- Joins a landing-gear door to the shaft on which it swings through 90°.
- Datum: the shaft's axis, with the door shut. The shaft is 16 in diameter.
- The door is a 1.5 thick aluminium sheet, 288 wide, bowed outward by 6. Its middle line lies 124 to the side of the axis, and its inner face there 22.5 below. One edge reaches 20 past the axis, the other 268 out.
- Three ribs share each door. Air pulls on the shut door at about 1.5 kPa, which gives each rib some 180 N at the door's middle.
- It hangs in spray and grit when the gear is down.
- Each aircraft takes six; 144 a year.

This is a small cantilever: 180 N at the door's middle, held by a shaft near one edge. I cut it by laser from 9.53 mm 6061-T6, thick enough to weld to the shaft and to give the door a useful glue line.

The lower edge follows the door's bow 0.1 mm off the sheet, over nearly its whole width, so the rib also keeps the door in shape. The arm is about 13 mm deep from the shaft to the middle and thins to 7 mm at the far end, where the moment vanishes. Next to the boss the bending is about 19 N m, or 19,000 / (9.53 × 13² / 6) = 71 MPa, which is acceptable even close to a weld.

Round the shaft sits a 33 mm boss with a 16.1 mm hole. The laser cuts this hole to 15.5 mm and a reamer opens it to size, because a laser's cut through 9.53 mm is not true enough for 0.1 mm of play. The rib slides along the shaft to its place before welding, and 8 mm of metal remain round the hole.

The model, in FreeCAD:

```python
"""Door rib."""

import math
import FreeCAD as App
import Part
from FreeCAD import Vector

FAR = 3000  # reach of a cut that goes right through
HEAVY_SKIN = 1.52
LUG = 9.53
BOND = 0.1
DOOR_HALF = 144
DOOR_CROWN = 6
DOOR_HINGE_Y = 124
DOOR_HINGE_Z = 24
DOOR_SHAFT_D = 16


def sin(degrees):
    return math.sin(math.radians(degrees))


def cos(degrees):
    return math.cos(math.radians(degrees))


def spread(a, b, count):
    """count even steps from a to b, with both ends."""
    return [a + (b - a) * k / count for k in range(count + 1)]


DOOR_R = (DOOR_HALF ** 2 + DOOR_CROWN ** 2) / (2 * DOOR_CROWN)
DOOR_ARC = 2 * math.degrees(math.asin(DOOR_HALF / DOOR_R))


def on_door(angle, inward):
    """A point of a shut door as y, z from its hinge; the door lies toward +y."""
    return DOOR_HINGE_Y + (DOOR_R - inward) * sin(angle), DOOR_R - DOOR_HINGE_Z - (DOOR_R - inward) * cos(angle)


DOOR_BOSS = 16.5

foot = [Vector(0, *on_door(a, HEAVY_SKIN + BOND)) for a in spread(0.4 - DOOR_ARC / 2, DOOR_ARC / 2 - 0.6, 8)]
curve = Part.BSplineCurve()
curve.interpolate(foot)
top = Part.makePolygon([foot[-1], foot[-1] + Vector(0, 0, 7), Vector(0, 40, -8), Vector(0, foot[0].y, -4), foot[0]])
profile = Part.Face(Part.Wire([curve.toShape()] + top.Edges))

rib = profile.extrude(Vector(LUG / 2, 0, 0)).fuse(profile.extrude(Vector(-LUG / 2, 0, 0)))
boss = Part.makeCylinder(DOOR_BOSS, LUG, Vector(LUG / 2, 0, 0), Vector(-1, 0, 0))
rib = rib.fuse(boss).removeSplitter()
rib = rib.cut(Part.makeCylinder((DOOR_SHAFT_D + 0.1) / 2, 2 * FAR, Vector(-FAR, 0, 0), Vector(1, 0, 0)))

result = rib
Part.show(result)
```
